The forearm of a prosthetic arm has two metal side bars and, near the wrist, a circuit board. One part should hold the board, brace the bars, take the pull of a cable and back a foam seal.

Positions are from the elbow axis: x along the forearm, y across, z forward.
- Bars: inner faces at y = ±21 from x = 160 onward, with holes for 2.9 by 9.5 mm tapping screws at x = 176 and 192; the bars are 2.5 mm thick.
- Board: 40 by 40 mm, centred at x = 184, underside at z = 7, four 2.2 mm tapping screws at ±16.5 mm. Solder tails need 2 mm below it.
- Cable: 5 mm, at y = -5, z = 11.1. Its header begins at x = 164; leave 28 mm free for the plug.
- Seal: 8 mm foam, rear face at x = 128, to be bonded.
- A 16 mm motor lies below, its axis at z = -18.
- Yearly need: 40.

Four jobs lie at different heights and up to 76 mm apart, which suits one printed nylon piece better than brackets.

The body is a frame 40 mm long, 42 mm wide and 10 mm deep, which fills the space between the bars and braces them. Its sides are 9 mm thick because the side screws enter about 7 mm. The middle is open to save weight. Four posts lift the board 2 mm clear of the frame for its solder tails.

A beam 8 mm wide and 6 mm deep reaches back to the cable. Its clip has a 4.7 mm bore for the 5 mm cable, so it grips, and a 4 mm mouth to press the cable in. It ends at x = 136, which leaves the 28 mm for the plug. A disc 44 mm across and 2 mm thick at the beam's end gives the foam a bonding face. The cable runs through the disc too, and a 4.7 mm hole closed all round would keep out a cable with its plug on, so a slot runs from the hole forward (+z) to the rim. It is 8 mm wide, which passes the 5 mm cable freely and clears the clip's 7.3 mm ring, so that the disc doesn't hold the lips of the mouth. A slot of only the mouth's 4 mm would pinch the cable by 1 mm for some 10 mm of its way in. The seal's designer is asked to slit the foam along the same line, y = -5, through all its 8 mm from the cable's hole forward to the edge. The frame's underside stays above the motor.

The model, in CadQuery:

```python
"""Board tray. Braces the side bars, carries the wrist board and the seal, and grips the elbow cable 28 before its header"""

import cadquery as cq

COLLAR_FLAT = 21
TRAY_X, TRAY_HEIGHT, TRAY_SCREWS_X = (164, 204), 10, (176, 192)
ELBOW_CABLE_D, CLIP_X, CLIP_WALL, CLIP_MOUTH = 5, (130, 136), 1.3, 4
SEAL_X = (120, 128)
SEAL_BACKING_D = 44
SEAL_BACKING_SLOT = 8  # lets the cable in from the rim, and clears the clip's ring
WRIST_BOARD = {"size": (40, 40), "thick": 1.6, "holes": [(x, y) for x in (-16.5, 16.5) for y in (-16.5, 16.5)], "plugs": {"elbow": (-14, -5), "motor": (-16, 8.5), "hand": (15.5, 0)}}
PLUG_HEIGHT = 2.5
WRIST_BOARD_SEAT = (sum(TRAY_X) / 2, 0, TRAY_HEIGHT / 2 + 2)
CLIP_Y = WRIST_BOARD["plugs"]["elbow"][1]
CLIP_Z = WRIST_BOARD_SEAT[2] + WRIST_BOARD["thick"] + PLUG_HEIGHT


def across(x, y=CLIP_Y, z=CLIP_Z):
    """A workplane that faces along the arm, by default on the cable's axis."""
    return cq.Workplane("YZ", origin=(x, y, z))


half = TRAY_HEIGHT / 2
tray_length = TRAY_X[1] - TRAY_X[0]
tray = cq.Workplane("XY", origin=(sum(TRAY_X) / 2, 0, 0))
seat = cq.Workplane("XY", origin=WRIST_BOARD_SEAT).pushPoints(WRIST_BOARD["holes"])

part = (
    tray.box(tray_length, 2 * COLLAR_FLAT, TRAY_HEIGHT)
    .edges("|Z").chamfer(0.8)
    .cut(tray.box(tray_length - 6, 2 * (COLLAR_FLAT - 9), TRAY_HEIGHT))
    .union(seat.circle(5.5 / 2).extrude(-3))
    .cut(seat.circle(1.8 / 2).extrude(-7))
    .cut(cq.Workplane("XZ").pushPoints([(x, 0) for x in TRAY_SCREWS_X]).circle(2.3 / 2).extrude(COLLAR_FLAT, both=True))
)

grip, arm = ELBOW_CABLE_D - 0.3, CLIP_Z - half
clip_length = CLIP_X[1] - CLIP_X[0]
backing = CLIP_X[0] - SEAL_X[1]
part = (
    part
    .union(across(CLIP_X[0], z=half - 6).rect(8, 6, centered=(True, False)).extrude(TRAY_X[0] + 1 - CLIP_X[0]))
    .union(across(CLIP_X[0], z=half).rect(3, arm, centered=(True, False)).extrude(clip_length))
    .union(across(CLIP_X[0]).circle(grip / 2 + CLIP_WALL).extrude(clip_length))
    .union(across(SEAL_X[1], 0, 0).circle(SEAL_BACKING_D / 2).extrude(backing))
    .cut(across(SEAL_X[1]).circle(grip / 2).extrude(CLIP_X[1] - SEAL_X[1]))
    .cut(across(CLIP_X[0]).rect(CLIP_MOUTH, 5, centered=(True, False)).extrude(clip_length))
    .cut(across(SEAL_X[1]).rect(SEAL_BACKING_SLOT, SEAL_BACKING_D / 2, centered=(True, False)).extrude(backing))
)

result = part
```
